- Job: leads hydraulic oil from a filler cap above the deck into a tank below it.
- Datum: the tank's top face.
- Bottom: a stainless socket threaded M70 × 2 from 12 mm above the datum to 6 mm below, with a stop at 12 mm below.
- Top: a bought vented cap, M70 × 2. Its skirt reaches 14 mm down from the neck's rim and its top stands 34 mm above it.
- Deck: top face at 210 mm, with a 74 mm hole on the neck's axis. The skirt is wider than the hole and mustn't touch the deck.
- Turning parts pass 340 mm above the datum. They belong to the water monitor, and none is over the neck while that points straight ahead.
- It is fitted after the deck is on, and has to come out again.
- Oil inside, water and foam outside; 40 a year.

A plain tube with a thread at each end does the job, and it can be screwed in through the deck. I use 70 × 3 mm stainless tube, like the socket it screws into. An M70 × 2 thread is about 1.2 mm deep, so some 1.8 mm of wall remains beneath it. The 64 mm bore pours quickly.

The rim stands at 226 mm. That is 16 mm above the deck, so the cap's skirt clears it by 2 mm, and the cap's top stays 80 mm below the turning parts. The lower end goes down to the stop at −12 mm, which makes the tube 238 mm long. To come out through the deck it has to rise 222 mm, which takes its rim to 448 mm, so the monitor must point straight ahead and stay there meanwhile.

Both threads are 26 mm long, more than socket or cap needs. The tube is then the same either way up. Sealant closes the lower thread. Sawing and threading need no tooling.

The part in CadQuery (millimetres):

```python
"""Oil neck. Its lower end is at z = 0, so the datum, the tank's top face, is at z = 12."""

import cadquery as cq

SKIN = 4
SPONSON_Z = 626
TANK_H = 300
TANK_TOP = SPONSON_Z + SKIN + TANK_H
FILLERS = {-1: (-455, -338, 1228), 1: (-510, 355, 1156)}  # fuel, oil: place and top of the neck
FILLER_D = 70
FILLER_DIP = 12
d = FILLER_D
bore = FILLER_D - 6
length = FILLERS[1][2] - TANK_TOP + FILLER_DIP

result = cq.Workplane("XY").circle(d / 2).circle(bore / 2).extrude(length)
```
